We need the body of a 22 mm brushless motor that screws into a gearhead. Zero is the gearhead's rear face; positive is rearward.

- In front: a 16 mm H7 bore reaching forward from z = -4.7, then a relief, an M17 × 0.5 thread from z = -3.7 to -0.8, and a plain 17.2 mm mouth up to z = 0. The joint is tightened with 3 Nm and must centre the motor's pinion.
- Front bearing: 10 × 4 mm, z = -3 to 1, with a 1 mm O-ring round it at z = -0.35. A ring nut, M13 × 0.5, presses on its front face; the nut's thread spans z = -5.6 to -3.6.
- Rotor: 8.5 mm, put in from the front with its bearing on.
- Stator: 20.9 mm, from z = 1.5 to 45.8, put in from the rear.
- Rear flange: spigot 20.96 mm, from z = 46.2 to 49.6, joined for good and tight to steam.

The host's clamp takes 22 mm. The stator must pass 13 W of heat outward. Steam at 134 °C; 3,000 a year.

The clamp and the stator leave 0.55 mm a side, so the 22 mm body is bored to 21 mm and keeps 0.5 mm of wall. The stator is bonded in with 0.05 mm a side, a short path for its heat. I turn the piece from 316, which welds to the rear flange and stands steam. The thin wall needs support while the outside is finished.

The collar is part of the body, because a joint there would spoil the centring. Its pilot is 15.99 mm to h7. The 10.01 mm bearing seat can be reached from the same end, so both are turned in one clamping.

The seat is 0.2 mm shorter than the bearing, so the nut grips the bearing and not the housing. Behind it an 8.8 mm opening lets the rotor through, yet still stops the outer ring. The O-ring's groove is 11.8 mm across, which squeezes the cord by 10%. Both fine threads end in 1 mm reliefs, so they can be cut up to their shoulders.

CAD program (build123d, mm):

```python
"""Motor housing. z = 0 is the shoulder behind the collar."""

from build123d import *

BODY_D = 22
LEAD_IN = 0.3  # chamfer of bores and spigots
EDGE = 0.15  # chamfer of seams and small pieces
PILOT_PLAY = 0.01  # clearance of the collar's pilot in the gearhead's bore
RELIEF_W, RELIEF_OVER = 1, 0.2  # run-outs: width behind both threads, and diameter over the inside one
COLLAR_D, COLLAR_L = 16, 7.2
COLLAR_THREAD_D, COLLAR_THREAD_L, COLLAR_NECK_D = 17, 3.5, 16.2
HOUSING_L, HOUSING_BORE, FRONT_WALL = 49.6, 21, 1.5
ROTOR_WAY_D = 8.8  # the rotor goes in through the bearing's shoulder
NUT_D = 13
NUT_GRIP = 0.2  # the bearing stands proud of its seat
BEARING_D = 10
BEARING_W = 4
SEAT_D = BEARING_D + 0.01
BEARING_Z = -3  # from the motor's shoulder
O_GROOVE_D = 11.8
O_GROOVE_W = 1.3
O_GROOVE_Z = 2
UP = (Align.CENTER, Align.CENTER, Align.MIN)


def boss(d, z0, z1, mode=Mode.ADD):
    """A round feature along z."""
    with Locations((0, 0, z0)):
        Cylinder(d / 2, z1 - z0, align=UP, mode=mode)


def bore(d, z0, z1):
    boss(d, z0, z1, Mode.SUBTRACT)


def rims(part, *places):
    """The circular edges at (diameter, z)."""
    circles = part.edges().filter_by(GeomType.CIRCLE)
    return [e for e in circles if any(abs(2 * e.radius - d) < 1e-4 and abs(e.arc_center.Z - z) < 1e-4 for d, z in places)]


seat = BEARING_Z + NUT_GRIP
groove = BEARING_Z + O_GROOVE_Z
with BuildPart() as part:
    boss(COLLAR_D - PILOT_PLAY, -COLLAR_L, -COLLAR_THREAD_L)
    boss(COLLAR_THREAD_D, -COLLAR_THREAD_L, -RELIEF_W)
    boss(COLLAR_NECK_D, -RELIEF_W, 0)
    boss(BODY_D, 0, HOUSING_L)
    bore(NUT_D, -COLLAR_L, seat)
    bore(NUT_D + RELIEF_OVER, seat - RELIEF_W, seat)
    bore(SEAT_D, seat, BEARING_Z + BEARING_W)
    bore(O_GROOVE_D, groove, groove + O_GROOVE_W)
    bore(ROTOR_WAY_D, BEARING_Z + BEARING_W, FRONT_WALL)
    bore(HOUSING_BORE, FRONT_WALL, HOUSING_L)
    chamfer(rims(part, (COLLAR_D - PILOT_PLAY, -COLLAR_L), (COLLAR_THREAD_D, -COLLAR_THREAD_L), (SEAT_D, seat)), LEAD_IN)
    chamfer(rims(part, (BODY_D, 0), (HOUSING_BORE, HOUSING_L)), EDGE)

result = part.part
```
